At its undriven end, a washing robot's roller brush runs on this part. It must come out with hand tools, so that the bristle segments can slide off the brush's core.

Axial positions in mm, outward from the core's end:
- Core: aluminium tube, 25 square outside, 21 inside. An M5 nut is fixed on its axis 34 inside the end; it begins 26 inside.
- A soft washer, 41 round with a 26 square hole, lies round the core, flush with its end, and must be held there.
- Bearing 12 x 32 x 14, from 22.5 to 36.5. It stays on this part when the support arm is pulled off outward.
- The arm's outer face lies at 38; nothing may stand beyond it. The arm is open in the middle, 28 across.
- 50 N radial load, 300 rpm, wet.
- 200 a year.

A single long screw can hold this part and still be reached from outside. So I bore the stub 5.5 mm through and counterbore its outer end 9 mm wide and 5 deep. An M5 x 70 screw then draws it towards the nut, with its head inside the stub, which ends at 37.

A square plug, 20.8 mm across and 25 long, slips into the tube with 0.1 mm on each side and stops 1 mm short of the nut. Its corners are first turned to 28 mm across, which clears the tube's inner corners. A 32 mm collar seats on the tube's end, so the screw clamps metal to metal; the collar also overlaps the soft washer and keeps the segments in.

The shaft then steps from 28 to 16 mm, which shoulders only the bearing's inner ring, and to a 12.01 mm seat for a light press fit. It is turned from 303, as it lives in water, and the square is milled afterwards.

The model, in OpenSCAD:

```openscad
// Idle stub. It slips into the core, and one screw draws it tight. It comes out with its bearing on it; the segments then slide off.

$fn = 96;
eps = 0.01;

LEAD = 0.5;  // lead-in chamfer on shafts and bores
CLEAR_M5 = 5.5;  // ISO 273 medium hole
BEARING_W = 14;  // 2201, width
BEAM_HALF = 612;
SEGMENT_L = 116;
SEGMENTS = 10;
CORE = 25;
CORE_WALL = 2;
PLUG_L = 35;
IDLE_PLUG_L = 25;
STUB_SCREW_SEAT = [9, 5];  // diameter, depth
CUSHION_T = 4;
CORE_HALF = SEGMENT_L * SEGMENTS / 2 + CUSHION_T;
ARM_T = 10;
BRUSH_SEAT_DEPTH = 8.5;
BRUSH_RACE = BEAM_HALF + BRUSH_SEAT_DEPTH - BEARING_W;

// The [radius, z] line of a shaft from its [diameter, end] steps, with lead-ins and broken edges.
function stepped(start, steps, lead = LEAD) = [
    for (k = [0 : len(steps) - 1])
        let (
            last = len(steps) - 1,
            d = steps[k][0],
            r = d / 2,
            low = k == 0 ? start : steps[k - 1][1],
            high = steps[k][1],
            before = k == 0 ? lead : d - steps[k - 1][0] > 1 ? 0.3 : 0,
            after = k == last ? lead : d - steps[k + 1][0] > 1 ? 0.3 : 0
        )
        each concat(
            before > 0 ? [[r - before, low], [r, low + before]] : [[r, low]],
            after > 0 ? [[r, high - after], [r - after, high]] : [[r, high]]
        )
];

// A round piece, from its outside line.
module turned(outside) {
    rotate_extrude()
        polygon(concat(
            [[0, outside[0][1]]],
            outside,
            [[0, outside[len(outside) - 1][1]]]
        ));
}

PLUG_SQUARE = CORE - 2 * CORE_WALL - 0.2;
STUB_RACE = BRUSH_RACE - CORE_HALF;
STUB_ARM = BEAM_HALF - CORE_HALF;
STUB_COLLAR = 32;
STUB_STEPS = [[28, 0], [STUB_COLLAR, 3], [28, STUB_RACE - 3], [16, STUB_RACE]];
IDLE_END = STUB_ARM + ARM_T - 1;
IDLE_STUB = stepped(-IDLE_PLUG_L, concat(STUB_STEPS, [[12.01, IDLE_END]]));

// A stub shaft, with a square plug for the core and a collar for the stack of segments.
module stub(line) {
    difference() {
        turned(line);
        translate([0, 0, -PLUG_L])
            linear_extrude(PLUG_L)
                difference() {
                    circle(CORE);
                    square(PLUG_SQUARE, center = true);
                }
    }
}

difference() {
    stub(IDLE_STUB);
    translate([0, 0, -IDLE_PLUG_L - eps])
        cylinder(d = CLEAR_M5, h = IDLE_PLUG_L + IDLE_END + 2 * eps);
    translate([0, 0, IDLE_END - STUB_SCREW_SEAT[1]])
        cylinder(d = STUB_SCREW_SEAT[0], h = STUB_SCREW_SEAT[1] + eps);
}
```
